- Job: a robot axis is set to zero by pressing this pin onto the next link, which creeps past until the pin drops into a notch.
- Guide: a reamed 4 mm hole, 13 mm long, in a steel cartridge. Datum: the hole's lower mouth.
- Above the guide: a spring room 8 mm wide, from 13 to 26 mm. The spring, 6.2 mm inside and 7.2 outside, stands on its floor and is 10 mm long when fitted. It lifts the pin.
- Upper stop: a clip for a 3.2 mm groove, 0.6 mm thick, bears on the lower mouth.
- Next link: machined face 6 mm below the datum. Its notch is a 140° cone, 8 mm across.
- The pin must clear that face by 2 mm at rest. A gauge presses on its top, which must stand above 26 mm and below 28 mm.
- Dust and damp. 9,000 a year.

The tip rubs on machined metal and must not wear or rust, so the pin is martensitic stainless steel, turned, hardened to 50 HRC and ground.

The stem is 3.96 mm, which leaves 0.04 mm of play in the guide. It stands 4 mm out of the guide at rest, so 2 mm of air remains. A 1.4 mm chamfer narrows the tip to about 1.2 mm, and it sinks 1.2 mm into the cone. Full travel is therefore about 3.2 mm.

Above the stem a 5.6 mm collar keeps the spring straight. It starts 4 mm above the room's floor, so the notch stops the pin first. The 7.8 mm head takes the spring's push and runs in the 8 mm room. Its top stands 1 mm proud for the gauge. The clip's groove is right below the guide's mouth.

CAD program (build123d, mm):

```python
"""Feeler, tip down. z = 0 is its tip, which at rest lies 4 mm below the guide's lower mouth."""

import functools
import math
from collections import namedtuple
from build123d import *

Seat = namedtuple("Seat", "name plane d depth cored above lead island points", defaults=(0, 4, 0, 0, ((0, 0),)))
Flat = namedtuple("Flat", "name plane width height above walled", defaults=(4, False))
Pocket = namedtuple("Pocket", "name plane width height depth above", defaults=(0,))
Round = namedtuple("Round", "outside inside grooves edge recesses lead", defaults=((), (), 0.5, (), 0))
Bearing = namedtuple("Bearing", "bore d width")
POCKET_RADIUS = 10
PLAY = 0.04
PITCH = {3: 0.5, 4: 0.7, 5: 0.8, 6: 1, 8: 1.25, 10: 1.5, 12: 1.75, 16: 2, 20: 2.5, 24: 3}
E_CLIP = Bearing(3.2, 7.3, 0.6)
FEELER_D = 4
FEELER_OUT = 4
FEELER = Round([(FEELER_D - PLAY, 21), (5.6, 6), (7.8, 4)], grooves=[(E_CLIP.bore, FEELER_OUT - E_CLIP.width, E_CLIP.width + 0.05)], edge=1.4)
CUT = Mode.SUBTRACT


def outline(plane, corners):
    """A sketch through corners (x, y) or (x, y, radius)."""
    with BuildSketch(plane) as sketch:
        with BuildLine():
            Polyline([c[:2] for c in corners], close=True)
        make_face()
        for x, y, radius in (c for c in corners if len(c) == 3):
            fillet(sketch.vertices().sort_by_distance((x, y, 0))[0], radius)
    return sketch.sketch


def discs(plane, d, points=((0, 0),)):
    with BuildSketch(plane) as sketch:
        with Locations(*points):
            Circle(d / 2)
    return sketch.sketch


def oblong(plane, width, height, radius=0, at=(0, 0)):
    with BuildSketch(plane) as sketch:
        with Locations(at):
            RectangleRounded(width, height, radius) if radius else Rectangle(width, height)
    return sketch.sketch


def spin(profile, plane=Plane.XY, mode=Mode.ADD, start=0, angle=360):
    """Revolves a profile of (radius, height) or (radius, height, fillet) about the plane's normal."""
    axis = Axis(plane.origin, plane.z_dir)
    out = plane.x_dir.rotate(Axis((0, 0, 0), plane.z_dir), start)
    revolve(outline(Plane(plane.origin, x_dir=out, z_dir=out.cross(plane.z_dir)), profile), axis, angle, mode=mode)


def rod(d, start, end, plane=Plane.XY, mode=Mode.ADD, points=((0, 0),)):
    """Extrudes circles from one height over the plane to another."""
    extrude(discs(plane.offset(start), d, points), end - start, dir=plane.z_dir, mode=mode)


def drill_point(d):
    return d / 2 / math.tan(math.radians(70))


def pilot_of(holes):
    """Diameter and depth of the drill that goes before a tap or reamer."""
    pitch = holes.pitch or PITCH.get(holes.d)
    if holes.kind == "tap":
        return round(holes.d - pitch + 0.01, 1), holes.depth + 2 * pitch
    return (holes.d - 0.3, holes.depth + 1) if holes.kind == "ream" else (holes.d, holes.depth)


def cut_profile(cut):
    """The half section of what a seat or hole takes away."""
    r = cut.d / 2
    if isinstance(cut, Seat):
        inner = cut.island / 2
        mouth = [(r, -cut.lead), (r + cut.lead, 0)] if cut.lead else [(r, cut.above)]
        return [(inner, -cut.depth), (r, -cut.depth), *mouth, (inner, mouth[-1][1])]
    d, depth = pilot_of(cut)
    under = [(d / 2, -cut.depth), (d / 2, -depth)] if d < cut.d else []
    return [(0, cut.above), (r, cut.above), (r, -cut.depth), *under, (0, -depth - (0 if cut.kind == "flat" else drill_point(d)))]


def removed_by(cut):
    """The solids that a face, pocket, seat or set of holes takes away."""
    if isinstance(cut, (Flat, Pocket)):
        depth, radius = (cut.depth, POCKET_RADIUS) if isinstance(cut, Pocket) else (0, 25 if cut.walled else 0)
        return [Solid.extrude(oblong(cut.plane.offset(-depth), cut.width, cut.height, radius).face(), cut.plane.z_dir * (depth + cut.above))]
    tool = Solid.revolve(outline(Plane.XZ, cut_profile(cut)).face(), 360, Axis.Z)
    return [cut.plane.location * Pos(x, y) * tool for x, y in cut.points]


def machine(cuts):
    """Takes faces, seats and holes from the part being built."""
    if cuts:
        add([tool for cut in cuts for tool in removed_by(cut)], mode=CUT)


def stepped(steps, edge, way):
    """The (radius, z) points along steps, with a chamfer on each free corner; way is 1 outside and -1 inside."""
    points, z = [], 0
    for k, (d, length) in enumerate(steps):
        before, after = (edge if not 0 <= j < len(steps) else max(min(edge, way * (d - steps[j][0]) / 4), 0) for j in (k - 1, k + 1))
        points += [(d / 2 - way * before, z), (d / 2, z + before), (d / 2, z + length - after), (d / 2 - way * after, z + length)]
        z += length
    return list(dict.fromkeys(points))


def length_of(piece):
    return sum(length for _, length in piece.outside)


def turn(piece):
    """Revolves a turned piece, and sinks its grooves and recesses."""
    inside = stepped(piece.inside, piece.edge, -1) if piece.inside else [(0, 0), (0, length_of(piece))]
    spin(stepped(piece.outside, piece.edge, 1) + inside[::-1])
    for d, z, width in piece.grooves:
        spin([(d / 2, z), (d, z), (d, z + width), (d / 2, z + width)], mode=CUT)
    if piece.lead:
        rim, wall = piece.outside[0][0] / 2, sum(piece.grooves[0][1:])
        spin([(rim - piece.lead, wall), (rim + 1, wall), (rim + 1, wall + piece.lead + 1)], mode=CUT)
    for d, z, width in piece.recesses:
        rod(d, z, z + width, mode=CUT)


def turned(piece, cuts=()):
    with BuildPart() as part:
        turn(piece)
        machine(cuts)
    return part.part


@functools.cache
def make_feeler():
    return turned(FEELER)


result = make_feeler()
```
